Two equal side plates, 150 mm apart, form a rocker that lets a cart's front wheels follow the floor. Datum: y from the pivot toward the drive unit, z from the floor.

- Pivot hub: 70 mm tube at y 0, z 170.
- Castor's foot plate: y −570 to −380, underside at z 190. The castor swings below that height as far as y −326.
- Drive unit's pad: 20 mm thick, y 320 to 630, underside at z 388. The unit fills the space below it from y 323.
- A floor above, underside at z 270, ends at y 108, and an 8 mm wall stands on that end. Beyond it, stay under z 540.
- At ±1.5° the rocker must meet that floor with its castor end, and a bar at y 613 to 628, z 456.4, with the other.
- Each end carries 9 kN upward; the driven wheel also pulls sideways.
- Yearly need: 40.

The plate has to pass under a floor at the pivot and over a drive unit at one end, so it becomes a crank. I cut it from 15 mm S355 by laser, which makes the whole outline in one pass. The hub's hole is sized for that: a laser cut this thick strays by about 0.2 mm and slopes a little, so at 70.1 mm, only 0.1 over the tube, the tube might not enter. The hole is 70.6 mm, and the hub's weld bridges the gap of 0.3 mm all round.

Bending is greatest at the pivot: 9 kN × 475 mm = 4.3 kN m over two plates. They are 140 mm deep there, and with the hub's hole deducted the lower edge sees about 73 MPa.

The lower edge is in tension. It stays at z 190 over the castor, drops to 115 at the pivot, then climbs at y 270 and sweeps into the pad's underside on a 40 mm radius. A sharp corner there would gather stress beside a weld, just where the wheel's pull twists the neck.

The top edge at z 255 meets the floor at 1.5°, and the far end at z 440 meets the bar at the same angle.

The model, in CadQuery:

```python
"""Rocker cheek. x is across the cart, y up from the floor. It runs from the castor's foot past the pivot and up over the drive unit's pad.

The seam across the pad's inner end is welded through, and ground flush with the throat."""

import cadquery as cq

PAD_T = 20
BULKHEAD_Y = 100  # near face of the wall that stands on the end of the floor above
WHEEL_Y = 475
FORK_TOP = 315
CROWN_SEAT = 20
SLEW_W = 28
SLEW_Z = FORK_TOP + CROWN_SEAT
SPIGOT_T = 5
BASE_Z = SLEW_Z + SLEW_W + SPIGOT_T
BASE_T = 19
BASE_TOP = BASE_Z + BASE_T
PAD_SHIM, PAD_LAND = (13, 36, 2), (44, 1)
UNDER_PAD = BASE_TOP + PAD_SHIM[2] - PAD_LAND[1]
CASTOR_H = 190
CASTOR_BOLTS = (120, 160)
CASTOR_PLATE = (CASTOR_BOLTS[0] + 30, CASTOR_BOLTS[1] + 30)
PIVOT_Z = 170
ROCKER_T = 15
ROCKER_LOW, ROCKER_BACK, ROCKER_TOP, ROCKER_END, ROCKER_REACH = 115, 255, 500, 440, 155  # heights of a cheek's edges, and half the length of its pad
THROAT_R, THROAT_W, THROAT_LOW, ROCKER_KNEE = 40, 50, 260, 190  # a cheek's lower edge, which is in tension, sweeps round into the pad's underside
HUB_TUBE = (42, 70)
HUB_PLAY = 0.6  # the tube must enter a laser-cut hole; the weld bridges the gap

foot, near, far, on_pad = -WHEEL_Y - CASTOR_PLATE[1] / 2, WHEEL_Y - ROCKER_REACH, WHEEL_Y + ROCKER_REACH, UNDER_PAD + PAD_T
throat = [(near - THROAT_W, THROAT_LOW), (near - THROAT_W, UNDER_PAD), (near, UNDER_PAD)]
under = [(foot, CASTOR_H), (-330, CASTOR_H), (-60, ROCKER_LOW), (150, ROCKER_LOW), *throat, (near, on_pad), (far, on_pad)]
over = [(far, ROCKER_END), (far - 40, ROCKER_END), (400, ROCKER_TOP), (ROCKER_KNEE, ROCKER_TOP), (BULKHEAD_Y + 12, ROCKER_BACK), (foot, ROCKER_BACK)]

hub_hole = cq.Workplane("XY").center(0, PIVOT_Z).circle((HUB_TUBE[1] + HUB_PLAY) / 2).extrude(ROCKER_T)
cheek = (
    cq.Workplane("XY")
    .polyline(under + over)
    .close()
    .extrude(ROCKER_T)
    .edges("|Z")
    .filter(lambda e: foot + 1 < e.Center().x < far - 1 and not UNDER_PAD - 1 < e.Center().y < on_pad + 1)
    .fillet(25)
    .edges(cq.selectors.NearestToPointSelector((*throat[1], ROCKER_T / 2)))
    .fillet(THROAT_R)
    .cut(hub_hole)
)

result = cheek
```
